In a wheel drive, this shaft takes 9 N m, at times 25, from a motor's rotor at up to 1,100 rpm and turns three planet gears of module 1 with 85 teeth, whose axes lie 51 mm from its own. With z outward from the hull, it meets a brake disc with a 12 mm square hole at z 28 to 36, a rotor hub with a 16 mm bore and a 5 mm keyway at z 41 to 55, a spacer to z 60, a 17 x 35 x 10 bearing to z 70, the planets at z 86 to 104, and a 12 x 28 x 8 bearing at z 105 to 113. The ratio to a ring gear of 187 teeth must be 11, the brake is found blind during assembly, and 800 are made a year.

A ratio of 11 to 187 teeth means a sun of 17, only 19 mm across its tips. That is too small to bore and key, so I cut it on the shaft itself. The steel is 16MnCr5: turned, milled and hobbed soft, then case-hardened and ground on its seats. Beside the teeth the shaft narrows to 14 mm, below their root of 14.5, so the hob can run out. It must be a hob of 40 mm at most: the collar is only 11.5 mm from the teeth, and one of 50 mm would cut 0.45 mm into it. In the 14 mm neck 25 N m gives 16 x 25,000/(π x 14³) = 46 MPa.

Everything but the outer bearing goes on from the brake's end. The diameters therefore step up from there to a 21 mm collar that stops the inner bearing. The hub slides over 15.9 mm and is pressed only onto its seat of 16.06, with a key as well and a circlip behind it.

The end is a 12 mm square, and ahead of it a round tip of 11.8 finds the disc's hole first. The outer bearing's seat is 11.99, so the shaft can slide in as it warms. That is a weak spot: the inner ring turns with the shaft, and with 0.01 of play it can creep and wear the seat. The seat is hard, and the load is light, since the three planets' forces nearly cancel on the sun; still, look for wear there whenever a drive is opened.

The part in CadQuery (millimetres):

```python
"""Rotor shaft. The sun gear is cut on it; its square end floats in the brake's disc."""

from math import acos, cos, degrees, pi, radians, sin, tan
import cadquery as cq

EASY = 0.02  # the outer bearing has half of this as play on its seat
MODULE, PRESSURE_ANGLE, BACKLASH = 1, 20, 0.06
SUN_TEETH = 17
GEAR_Z, GEAR_W = 86, 18
ROTOR_BEARING = (17, 35, 10)
PILOT_BEARING = (12, 28, 8)
SHAFT_CLIP_D = 15.2
SHAFT_CLIP_W = 1.1
MAGNET_Z = 41
BRAKE_SQUARE = 12
ROTOR_BEARING_Z = 60
HUB_WEB = 14
HUB_SEAT, HUB_PRESS = 16, 0.06  # the fit alone carries 70 N m when hot, nearly three times the motor's peak
KEY_W = 5
KEY_L = 12
KEY_SHAFT = 3
TIP_D, TIP_L, TIP_CONE = 11.8, 3, 3  # the shaft's tip finds the brake's disc ahead of the square
SHAFT_Z = 21
SQUARE_L = 17
SQUARE_R = 1
COLLAR_D = 21
COLLAR_L = 4
RUN_OUT_D = 14
CARRIER_TOP = 113
COLLAR_Z = ROTOR_BEARING_Z + ROTOR_BEARING[2]
SUN_Z, SUN_TOP, SUN_TIP_D = GEAR_Z - 0.5, GEAR_Z + GEAR_W + 0.5, MODULE * (SUN_TEETH + 2)
LEAD_D, SHAFT_D, SEAT_D = HUB_SEAT - 0.1, HUB_SEAT + HUB_PRESS, ROTOR_BEARING[0] + 0.012  # the hub slides up to its seat; the bearing's seat is m5
SEAT_Z = MAGNET_Z + HUB_WEB + 2
PILOT_D = PILOT_BEARING[0] - EASY / 2
SHAFT_OUT = [(0, SHAFT_Z), (TIP_D - 2, SHAFT_Z), (TIP_D, SHAFT_Z + 1), (TIP_D, SHAFT_Z + TIP_L),
             (LEAD_D, SHAFT_Z + TIP_L + TIP_CONE), (LEAD_D, MAGNET_Z - SHAFT_CLIP_W),
             (SHAFT_CLIP_D, MAGNET_Z - SHAFT_CLIP_W), (SHAFT_CLIP_D, MAGNET_Z), (SHAFT_D, MAGNET_Z),
             (SHAFT_D, SEAT_Z - 1.5), (SEAT_D, SEAT_Z), (SEAT_D, COLLAR_Z), (COLLAR_D, COLLAR_Z), (COLLAR_D, COLLAR_Z + COLLAR_L),
             (RUN_OUT_D, COLLAR_Z + COLLAR_L), (RUN_OUT_D, SUN_TOP),
             (PILOT_D, SUN_TOP), (PILOT_D, CARRIER_TOP + 1 - 0.8), (PILOT_D - 2 * 0.8, CARRIER_TOP + 1), (0, CARRIER_TOP + 1)]


def polar(radius, angle):
    return radius * cos(radians(angle)), radius * sin(radians(angle))


def flank(teeth, root_d, tip_d, thinning):
    """One involute flank as (radius, angle from the tooth's middle), from root to tip."""
    pitch_r, alpha = MODULE * teeth / 2, radians(PRESSURE_ANGLE)
    base_r = pitch_r * cos(alpha)
    half = (pi * MODULE / 2 - thinning) / (2 * pitch_r) + tan(alpha) - alpha
    radii = [root_d / 2, base_r, (base_r + tip_d / 2) / 2, tip_d / 2]
    return [(r, degrees(half - tan(a := acos(min(base_r / r, 1))) + a)) for r in radii]


def toothed(teeth, root_d, tip_d, thinning, z):
    """A spur gear's outline, with a tooth on +x."""
    side, step = flank(teeth, root_d, tip_d, thinning), 360 / teeth
    outline = cq.Workplane("XY", origin=(0, 0, z)).moveTo(*polar(root_d / 2, -side[0][1]))
    for k in range(teeth):
        middle = k * step
        _, base, mid, tip = [polar(r, middle - a) for r, a in side]
        outline = outline.lineTo(*base).threePointArc(mid, tip)
        root, base, mid, tip = [polar(r, middle + a) for r, a in side]
        outline = (
            outline.threePointArc(polar(tip_d / 2, middle), tip)
            .threePointArc(mid, base)
            .lineTo(*root)
            .threePointArc(polar(root_d / 2, middle + step / 2), polar(root_d / 2, middle + step - side[0][1]))
        )
    return outline.close()


KEY_AT = cq.Plane((HUB_SEAT / 2 - KEY_SHAFT, 0, MAGNET_Z + HUB_WEB / 2), (0, 0, 1), (1, 0, 0))

shaft = cq.Workplane("XZ").polyline([(d / 2, z) for d, z in SHAFT_OUT]).close().revolve(360, (0, 0, 0), (0, 1, 0))
sun = toothed(SUN_TEETH, MODULE * (SUN_TEETH - 2.5), SUN_TIP_D, BACKLASH, SUN_Z).extrude(SUN_TOP - SUN_Z)
keyway = cq.Workplane(KEY_AT).slot2D(KEY_L, KEY_W).extrude(KEY_W)
flats = (
    cq.Workplane("XY", origin=(0, 0, SHAFT_Z))
    .circle(COLLAR_D / 2)
    .rect(BRAKE_SQUARE, BRAKE_SQUARE)
    .extrude(SQUARE_L)
    .faces(">Z")
    .edges("%LINE")
    .fillet(SQUARE_R)
)

result = shaft.union(sun).cut(keyway).cut(flats)
```
